The pivot shaft of a thumb joint in a measuring glove; a magnetic sensor at its back end reads the angle. Datum: the front face of the sensor's cartridge, with z toward the joint.

- Ball bearing, 2 x 5 x 1.5 mm, z -1.8 to -0.3. Its inner ring is 3.3 mm outside.
- Behind it the cartridge's bore is 5 mm. A magnet, 2.5 x 1 mm, must end at z -3.2, facing the sensor.
- The moving lug has a 2 mm bore from z 1.7 to 7.3, with an M1.6 set screw at z 4.5. It must grip at any angle of the shaft.
- Bushes with 2.01 mm bores, z 0 to 1.6 and 7.4 to 9.0. A cap closes the far end at z 9.1.
- Load: 380 N sideways at the end of travel, or 1.7 N m that tilts the lug; both bushes share it.
- The shaft must not draw off the magnet's field.
- 300 a year.

A magnetic steel would lead the field away from the sensor, so the shaft is 316, turned from drawn bar and ground.

It is 1.98 mm thick, which leaves room for retaining compound in the bearing, and lets it slide into the lug and turn in the bushes. The tilt puts 1,700 / 7.4 = 230 N on each bush: 230 / 3.08 = 75 MPa of shear. Bending counts for more. From a bush's middle to the lug is 0.9 mm, so the tilt bends the shaft with 230 x 0.9 = 207 N mm: 207 / 0.762 = 270 MPa. The sideways load puts 190 N on each bush and bends the shaft with 190 x 0.9 = 171 N mm, also in the set screw's groove, where only 1.6 mm is left: 171 / 0.402 = 425 MPa. So the bar must be drawn hard, to a yield of 500 MPa or more; soft 316 yields at some 200 MPa and would bend. It ends at z 8.9, inside the far bush and clear of the cap.

At the back a collar 2.8 mm across rests on the bearing's inner ring only. Behind it the head widens to 3.8 mm, with a cup of 2.55 x 1 mm for the magnet. The cup centres the magnet and leaves 0.6 mm of wall.

A groove 1.4 mm wide and 0.2 mm deep runs all round at z 4.5. The set screw's point finds it at any angle, and the raised burr stays below the surface, so the shaft can be drawn out again.

The part in FreeCAD (millimetres):

```python
"""Medium shaft."""

import FreeCAD as App
import Part
from FreeCAD import Vector

BOND = 0.02  # play for retaining compound, of the kind that lets go when warmed
BEARING_BORE = 2.0
BEARING_W = 1.5
SLEEVE_LIP = 0.3
MAGNET_D, MAGNET_T = 2.5, 1.0  # magnetised across its diameter
COLLAR_D, COLLAR_L, HEAD_D, HEAD_L = 2.8, 0.2, 3.8, 1.2  # the shaft's head
GROOVE_DEEP, GROOVE_L = 0.2, 1.4  # round the shaft, so that the set screw's point finds it at any angle
SIDE_PLAY = 0.2
LEAD_IN = 0.15
SWIVEL_W = 5.6
EAR_WALL = 1.0
FLANGE_T = 0.5
NEAR_T = FLANGE_T + EAR_WALL
MAGNET_AT = -SLEEVE_LIP - BEARING_W - COLLAR_L - HEAD_L  # the shaft's back end, from the cartridge's front face

screw = NEAR_T + SIDE_PLAY + SWIVEL_W / 2
tip = 2 * (NEAR_T + SIDE_PLAY) + SWIVEL_W - 0.1


def spun(profile):
    """Revolves a half section (radius, z) about z."""
    points = [Vector(r, 0, z) for r, z in profile]
    face = Part.Face(Part.makePolygon(points + points[:1]))
    return face.revolve(Vector(0, 0, 0), Vector(0, 0, 1), 360)


def shaft_profile(screw, tip, d):
    """Non-magnetic shaft with a cup for the magnet; z = 0 is the cartridge's front face."""
    r, collar, cup = (d - BOND) / 2, -SLEEVE_LIP - BEARING_W, MAGNET_D / 2 + 0.025
    head, back, small, big = collar - COLLAR_L, MAGNET_AT, COLLAR_D / 2, HEAD_D / 2
    groove = d / 2 - GROOVE_DEEP
    return [
        (0, tip),
        (r - LEAD_IN, tip),
        (r, tip - LEAD_IN),
        (r, screw + GROOVE_L / 2),
        (groove, screw + GROOVE_L / 2),
        (groove, screw - GROOVE_L / 2),
        (r, screw - GROOVE_L / 2),
        (r, collar),
        (small, collar),
        (small, head),
        (big, head),
        (big, back),
        (cup, back),
        (cup, back + MAGNET_T),
        (0, back + MAGNET_T),
    ]


result = spun(shaft_profile(screw, tip, BEARING_BORE))
Part.show(result)
```
